An open coaster is divided into right-angled triangular cells, 8.5 mm deep, with two 36.5 mm sides and two 45 degree corners. Each cell needs two thin strips that break up the opening.

- Each strip starts in a 45 degree corner and runs along its bisector. The two meet 10.7 mm from all three sides of the cell.
- A locking strip, 3.7 mm wide with a 90 degree point, is pushed down last between the two strips and the square corner, along that corner's bisector. Its tip ends 16.1 mm from the corner. It must press both strips home.
- No remaining opening may admit a 12 mm foot.
- Flush with the cell's edges, above and below; a 20 N teapot may stand on it.
- Wetted and wiped.
- 48,000 a year, so left and right should be one shape.

Both ends are set by angles. The corner end is a 45 degree wedge, two bevels of 22.5 degrees, that fills the cell's corner. The inner end has two facets, each at 67.5 degrees to the strip's length. The small one, 0.6 mm, butts against the partner strip. The large one, 2.6 mm, forms half of a square vee for the locking strip's point, which drives the wedge into its corner.

The strip is walnut, 3 mm thick, 27.6 mm long and 8.5 mm deep, with the grain along it. The largest opening left in the cell then takes an 8.7 mm circle. If the whole 20 N stood on 3 x 3 mm, it would press with 2.2 MPa, which walnut bears across the grain.

The off-centre end makes a left and a right, but turning the strip over changes one into the other. A 22.5 degree bevel is too slim for an ordinary mitre saw, so sixteen are routed from one stick in one loading.

The part in FreeCAD (millimetres):

```python
"""Leaf strip. A wedge for the cell's sharp corner; a small facet for its partner and a large one for the key."""

import FreeCAD as App
import Part
from FreeCAD import Vector
from math import cos, radians, sin, sqrt, tan

SIDE = 100
DEPTH = 8.5  # of rails and strips alike
RAIL_W = 9
RIB_T = 3.7  # diagonals, cross arms and key strips
LEAF_T = 3
WEDGE = 22.5  # half of a cell's sharp corner
SIN, COS, TAN = sin(radians(WEDGE)), cos(radians(WEDGE)), tan(radians(WEDGE))
HALF = RIB_T / 2
INNER = SIDE / 2 - RAIL_W  # centre to rail
CROTCH = HALF * sqrt(2)  # centre to the corner between the diagonals
INRADIUS = (INNER - HALF - CROTCH) * (1 - 1 / sqrt(2))
INCENTRE = INRADIUS / SIN  # from a sharp corner
SHOULDER = (HALF - LEAF_T / 2 * SIN) / COS  # along a leaf strip, from the incentre to the key's flank
KEY_NOSE = HALF - (LEAF_T / 2 - HALF * SIN) / COS  # the key's point passes the incentre by this much
LEAF_L = INCENTRE - KEY_NOSE * SIN

flank = LEAF_T / 2
taper = flank / TAN
heel = (INCENTRE - flank * TAN, flank)
point = (LEAF_L, KEY_NOSE * COS)
shoulder = (INCENTRE - SHOULDER, -flank)

outline = [(0, 0), (taper, -flank), shoulder, point, heel, (taper, flank), (0, 0)]
profile = Part.Face(Part.makePolygon([Vector(x, y, -DEPTH / 2) for x, y in outline]))
result = profile.extrude(Vector(0, 0, DEPTH))
Part.show(result)
```
